The robot's camera, 0.3 kg, rides on the end of an actuator's rod. The rod is aluminium, 20 mm in diameter, with a 6.4 mm cross hole 8 mm below its end.

The camera has a 1/4-20 tripod thread, 9 mm deep, in the middle of its flat base. A 2 mm ventilated plate goes between the base and your part. Connect rod and camera so that the camera can't turn or lift off, and so that it can be removed with ordinary tools. It may be knocked from the side with 50 N, about 30 mm above its base. One a year.

The part is a cap over the rod's end with the camera screwed on top. A cross bolt through the rod's own hole keeps the cap from turning or lifting. The camera is kept from turning on the cap only by its tightened screw.

It is milled from aluminium 6061 bar, 28 mm square and 27 mm high. The flat sides give the M6 bolt's head and nut a proper seat, which a round cap wouldn't. The bore is 20.2 mm, an easy slide over the rod, and leaves 3.9 mm walls.

The bore is 24 mm deep, but the rod fills only 17.5 mm of it. The remaining 6.5 mm hold the head of the camera's screw, which goes in from below before the cap is fitted.

The top is 3 mm thick. With the 2 mm plate, a half-inch screw reaches 7.7 mm into the camera's 9 mm thread and doesn't bottom. The bore's mouth is chamfered by 0.5 mm to lead the rod in.

The part in build123d (millimetres):

```python
"""Camera socket."""

from build123d import *

M6 = 6.6
SOCKET_W, SOCKET_H, SOCKET_BORE, SOCKET_DEEP, SOCKET_PIN = 28, 27, 20.2, 24, 9.5
UP = (Align.CENTER, Align.CENTER, Align.MIN)

with BuildPart() as socket:
    Box(SOCKET_W, SOCKET_W, SOCKET_H, align=UP)
    Cylinder(SOCKET_BORE / 2, SOCKET_DEEP, align=UP, mode=Mode.SUBTRACT)
    chamfer(socket.edges().filter_by(GeomType.CIRCLE).sort_by(Axis.Z)[0], 0.5)
    Cylinder(M6 / 2, SOCKET_H, align=UP, mode=Mode.SUBTRACT)  # for the camera's 1/4-20 screw
    with Locations((0, 0, SOCKET_PIN)):
        Cylinder(M6 / 2, SOCKET_W, rotation=(90, 0, 0), mode=Mode.SUBTRACT)

result = socket.part
```
